- One side wall of a small motor box, 94 mm wide outside. It ties the base, the removable front panel and the rear wall together.
- Datum: x from the panel's inner face, y inward from this wall's outer face, z up from the base.
- Base: M4 screws from below at x 20.25 and 98.25, y 9.
- Front panel: M3 screws from the front at y 8, z 15 and 149. Nobody can reach a nut.
- Rear wall: 2 mm steel, front face at x 118.5, starting at y 2. It is joined for good. Its top folds forward, and the fold fills the space above z 158.9.
- Cover: its underside is at z 162.5.
- Loads: the rear wall brings a moment of 2.9 N m from an overhung roll; lifting the machine brings 65 N upward, shared by the walls.
- 6,000 a year, two per machine, left and right.

Left and right differ only by a half turn about the vertical, so one piece can serve both if its two ends match. I give both ends the same 15 mm return with the same two 4.2 mm holes for clinched M3 nuts; the rear pair stays empty.

Making both sides and a floor as one U was the alternative. Its legs would be 162 mm high and only 94 mm apart, and the first leg would foul the brake's punch while the second is folded. Separate sides fold easily.

The sheet is 1.5 mm DC01, laser-cut, folded with a 1.2 mm inside radius and powder coated after welding. A 16 mm foot flange takes clinched M4 nuts in 5.4 mm holes. The returns stop at z 158.5, below the rear wall's fold. Each gives a flat strip about 12 mm wide and 156 mm high, along which spot welds spread the roll's moment.

The model, in CadQuery:

```python
"""Side. x = 0 is the middle of its length, 59.25 mm behind the panel's inner face; y runs inward from the outer face, z up from the base."""

import cadquery as cq

CLINCH_M3, CLINCH_M4 = 4.2, 5.4  # holes for self-clinching nuts
BOX_L = 122
BOX_W = 94
BOX_H = 164
SHEET = 1.5
BEND_R = 1.2
CORNER = SHEET + BEND_R
END_T = 2
END_R = 1.6
LIP = 16
RETURN = 15
SIDE_L, SIDE_H = BOX_L - SHEET - END_T, BOX_H - SHEET
RETURN_TOP = SIDE_H - END_T - END_R - 0.4
SCREW_Y = 39
SCREW_INSET = 15
FLOOR_SPAN, FLOOR_Y = 78, 38

# one piece serves left and right; a U of both is too deep for the brake
# returns that meet the front panel and the rear wall
returns = (
    cq.Workplane("XY", origin=(0, 0, CORNER))
    .box(SIDE_L, RETURN, RETURN_TOP - CORNER, centered=(True, False, False))
    .edges("|Z and <Y")
    .fillet(CORNER)
    .cut(
        cq.Workplane("XY", origin=(0, SHEET, CORNER))
        .box(SIDE_L - 2 * SHEET, RETURN, RETURN_TOP - CORNER, centered=(True, False, False))
        .edges("|Z and <Y")
        .fillet(BEND_R)
    )
)

# side, and the flange that stands on the base
side = (
    cq.Workplane("XY")
    .box(SIDE_L - 2 * CORNER, LIP, SIDE_H, centered=(True, False, False))
    .edges("|X and <Y and <Z")
    .fillet(CORNER)
    .cut(
        cq.Workplane("XY", origin=(0, SHEET, SHEET))
        .box(SIDE_L - 2 * CORNER, LIP, SIDE_H, centered=(True, False, False))
        .edges("|X and <Y and <Z")
        .fillet(BEND_R)
    )
    .union(returns)
)

side = (
    side.copyWorkplane(cq.Workplane("XY"))
    .pushPoints([(x / 2, BOX_W / 2 - FLOOR_Y) for x in (-FLOOR_SPAN, FLOOR_SPAN)])
    .circle(CLINCH_M4 / 2)
    .cutThruAll()
    .copyWorkplane(cq.Workplane("YZ"))
    .pushPoints([(BOX_W / 2 - SCREW_Y, z) for z in (SCREW_INSET, BOX_H - SCREW_INSET)])
    .circle(CLINCH_M3 / 2)
    .cutThruAll()
)

result = side
```
